Under each motor pod of a small quadcopter a lamp must glow evenly, so that the pilot can find the aircraft at dusk; four per aircraft make 400,000 a year. The pod is a ball of 14.75 mm radius with a 0.92 mm wall, centred on the rotor axis 29 mm above the floor; its window, 14.8 x 16.6 mm, runs from 2.4 mm inboard of that axis to 12.4 mm outboard. A lamp board of 6 x 13 x 0.8 mm has to be held with its underside at 23 mm, by two 1.5 mm holes 6.6 mm outboard of the axis and 4.6 mm to either side, and a fixed fin stops it 0.2 mm above its top. Screw bosses about 5 mm across stand 6 mm outboard and 10.8 mm to either side. The piece goes in from inside, and landings must not knock it out.

An LED a few millimetres behind a clear window shows as a dot, so I use milky polycarbonate, which spreads the light and stands knocks. The outer face continues the pod's ball, flush with it, with 0.1 mm of play round the window.

A flange reaches 0.9 mm past the window on both flanks, inside the pod's wall. The lens therefore cannot drop out. The flange is cut away round the two screw bosses.

The lens also carries the lamp board. Two flat posts rise inside it to 23 mm, each with a flat peg, 1.3 mm across, for the board's holes. The rim reaches that height, and is flat there, only toward its outboard end; elsewhere it follows the ball, down to 16.4 mm at the inboard end. The fin above keeps board and lens from being pushed in, so neither needs a fastener of its own. The lit wall is 1.05 mm thick. Moulded with a straight pull, it can be gated on the rim, where the mark is hidden. Round posts would be too thick for that wall: 2.5 mm at the foot, where 0.6 of the wall, or 0.63 mm, is the usual limit, so each would leave a sink mark in the outer face and a spot in the glow. Each post is therefore a single web, 2.4 mm long at the top and 0.6 mm thick at the foot, and the same web is carried on up as the peg. A cross of two such webs would still be 0.85 mm thick in its middle. Both webs run along x, 9.2 mm apart, so the board cannot rock on them. In its hole a peg has 0.1 mm of play along the web and 0.2 mm across it, which is close enough for a lamp.

The model, in build123d:

```python
"""Lens. The origin lies at floor level on the arm's pivot, 49.5 mm inboard of the rotor axis; x points outboard, z up."""

import functools
import math
from build123d import *

WALL = 0.92  # the pod's wall
RIB_DRAFT = 0.6  # ribs, posts and bores
BOSS_D = 4.9
ARM_L = 49.5  # pivot to rotor
BELLY_Z = 8
ARM_SEAM_Z = 29
POD_R = 14.75
LEG_Z = 0.8
POD_SCREWS = [(ARM_L + 6, side * 10.8) for side in (1, -1)]
LENS = [(ARM_L + u, v) for u, v in [(-2.4, 0), (-1.7, 4.6), (0.8, 7.6), (4.3, 8.3), (8.4, 7), (11.3, 4), (12.4, 0)]]
LENS_TOP_Z, LENS_WALL, LENS_PLAY, LENS_FLANGE = 23, 1.05, 0.1, 0.9
LAMP_U = ARM_L + 6.6
LAMP_PEG_V = 4.6
LAMP_PEG_D = 1.3
LAMP_WEB_T = 0.48  # where the board rests; the draft makes it 0.6 at the foot


def tan(angle):
    return math.tan(math.radians(angle))


def block(x0, x1, y0, y1, z0, z1):
    return Solid.make_box(x1 - x0, y1 - y0, z1 - z0, Plane((x0, y0, z0)))


def post(at, d, free_z, root_z, angle=RIB_DRAFT):
    """A round post or core pin, d across at its free end."""
    high = abs(root_z - free_z)
    return Solid.make_cone(d / 2, d / 2 + high * tan(angle), high, Plane((*at, free_z), z_dir=(0, 0, root_z - free_z)))


def pin(at, d, z0, z1):
    return Solid.make_cylinder(d / 2, z1 - z0, Plane((*at, z0)))


def pod_half(wall, side):
    with BuildPart() as part:
        with Locations((ARM_L, 0, ARM_SEAM_Z)):
            Sphere(POD_R - wall, arc_size1=-90 * (side < 0), arc_size2=90 * (side > 0), align=None)
    return part.solid()


def lens_prism(grow):
    """The lens's outline, larger all round by grow, drawn up through the bowl."""
    middle = Vector((LENS[0][0] + LENS[-1][0]) / 2, 0)
    points = [Vector(p) + (Vector(p) - middle).normalized() * grow for p in LENS]
    with BuildPart() as prism:
        with BuildSketch(Plane.XY.offset(BELLY_Z)):
            with BuildLine():
                Spline(*points, tangents=[(0, 1), (0, -1)], tangent_scalars=(1, 1))
                mirror(about=Plane.XZ)
            make_face()
        extrude(amount=ARM_SEAM_Z - 3 - BELLY_Z)
    return prism.solid()


@functools.cache
def lens_skin():
    """The lens as seen from below: flush with the bowl, its flange inside it."""
    with BuildPart() as flange:
        add(pod_half(WALL + 0.02, -1))
        add(lens_prism(LENS_FLANGE), mode=Mode.INTERSECT)
        add(block(LENS[1][0] + 0.3, LENS[-2][0] - 0.2, -POD_R, POD_R, 0, ARM_SEAM_Z), mode=Mode.INTERSECT)
        add([post(at, BOSS_D + 0.5, LEG_Z + 10, ARM_SEAM_Z) for at in POD_SCREWS], mode=Mode.SUBTRACT)
    with BuildPart() as skin:
        add(pod_half(0, -1))
        add(lens_prism(-LENS_PLAY), mode=Mode.INTERSECT)
        add(flange.part)
        split(bisect_by=Plane.XY.offset(LENS_TOP_Z), keep=Keep.BOTTOM)
    return skin.solid()


def lamp_web(at):
    """A tapering slab along x, to which a post and its peg are cut, so that they leave no sink mark."""
    (x, y), z0, z1 = at, LENS_TOP_Z - 9, LENS_TOP_Z + 2
    foot, tip = [LAMP_WEB_T / 2 + (LENS_TOP_Z - z) * tan(RIB_DRAFT) for z in (z0, z1)]
    section = [(x - 2, y - foot, z0), (x - 2, y + foot, z0), (x - 2, y + tip, z1), (x - 2, y - tip, z1)]
    return Solid.extrude(Face(Wire.make_polygon(section)), (4, 0, 0))


pegs = [(LAMP_U, side * LAMP_PEG_V) for side in (1, -1)]
with BuildPart() as hollow:
    add(pod_half(LENS_WALL, -1))
    add(lens_prism(-LENS_PLAY - LENS_WALL), mode=Mode.INTERSECT)
    add(pod_half(WALL + LENS_WALL, -1))
    add([post(at, 2.4, LENS_TOP_Z + 1, LENS_TOP_Z - 8) & lamp_web(at) for at in pegs], mode=Mode.SUBTRACT)
with BuildPart() as lens:
    add(lens_skin())
    add(hollow.part, mode=Mode.SUBTRACT)
    add([pin(at, LAMP_PEG_D, LENS_TOP_Z, LENS_TOP_Z + 1.4) & lamp_web(at) for at in pegs])

result = lens.part
```
